An air cylinder hangs inside a narrow housing, and we need the plate that carries it and closes the housing's top.

Datum: the middle of the front wall's inner face, at the height of the cylinder's upper end; x to the right, y to the rear. The side walls' inner faces are at x = ±34, and a rear plate is at y = 87. Front and side walls end 10 mm above the datum, the rear plate 15 mm. M3 screws come in through both side walls at y = 22 and 71, 5 mm up.

The cylinder's axis is at (13, 22). Its end has four M5 threads, 12 mm deep, on a 28 mm square. At 5.5 bar the 25 mm piston pushes the cylinder up with 491 x 0.55 = 270 N, and on the return stroke it pulls down with a little less. That happens 25 times a minute through a shift. Hands touch the top. Workshop air is dry; 300 a year.

The 270 N from the cylinder must reach the side walls through four M3 screws. The front pair lies level with the cylinder's axis, so it takes nearly everything, and the nearer right screw gets 270 x 47 / 68 = 187 N. On a core of 5 mm² that is 37 N/mm² in shear, well within a steel screw.

The plate is 68 x 87 mm and fills the space between the walls. At 10 mm thick it ends flush with the front and side walls, and 3.5 mm of metal remains above and below each M3 thread. These threads are 7.5 mm deep in the side edges. The front ones run in between the cylinder's screws and don't meet them.

Four countersunk holes take the M5 screws, so the top stays smooth under the hand. An M5 x 20 then reaches 10 mm into the cylinder's 12 mm threads.

I mill it from 6061-T6 flat bar, because its edges must be square to the face on which the cylinder seats. It is anodised black, with the threads masked.

The model, in CadQuery:

```python
"""Top plate. Closes the housing and carries the cylinder."""

import cadquery as cq

SIDES = (-1, 1)  # left, right
PANEL_Y = 350
SLIDE_T = 6
SLIDE_Y = PANEL_Y - SLIDE_T
HOUSING_W, HOUSING_H = 80, 273
HOUSING_Y = 245
FRONT_PLATE_T = 12
CHEEK_T = 6
TOP_PLATE_T = 10
ROOM_W = HOUSING_W - 2 * CHEEK_T
ROOM_Y = HOUSING_Y + FRONT_PLATE_T
TOP_SCREW_YS, TOP_SCREW_H = (279, 328), HOUSING_H - TOP_PLATE_T / 2
HOUSING_THREAD_L = 7.5
CYLINDER_X, CYLINDER_Y = 13, 279  # the cylinder's axis, right of the middle
CYLINDER_PITCH = 28
CYLINDER_TOP = HOUSING_H - TOP_PLATE_T
PITCH = {3: 0.5, 4: 0.7, 5: 0.8, 6: 1, 8: 1.25}
CLEARANCE = {3: 3.4, 4: 4.5, 5: 5.5, 6: 6.6, 8: 9}
COUNTERSUNK = 2.24  # ISO 10642: head over thread


def tap_blind(body, side, points, d, depth):
    """A thread to that depth, in a hole that goes three pitches further."""
    face = cq.Workplane("YZ", origin=(side * ROOM_W / 2, 0, 0)).pushPoints(points)
    thread = face.circle(d / 2).extrude(-side * depth)
    core = face.circle((d - PITCH[d]) / 2).extrude(-side * (depth + 3 * PITCH[d]))
    return body.cut(thread).cut(core)


plate = (
    cq.Workplane("XY")
    .box(ROOM_W, SLIDE_Y - ROOM_Y, TOP_PLATE_T, centered=(True, False, False))
    .faces(">Z")
    .workplane(origin=(CYLINDER_X, CYLINDER_Y - ROOM_Y, TOP_PLATE_T))
    .rarray(CYLINDER_PITCH, CYLINDER_PITCH, 2, 2)
    .cskHole(CLEARANCE[5], COUNTERSUNK * 5, 90)
)

top_screws = [(y - ROOM_Y, TOP_SCREW_H - CYLINDER_TOP) for y in TOP_SCREW_YS]
for side in SIDES:
    plate = tap_blind(plate, side, top_screws, 3, HOUSING_THREAD_L)

result = plate
```
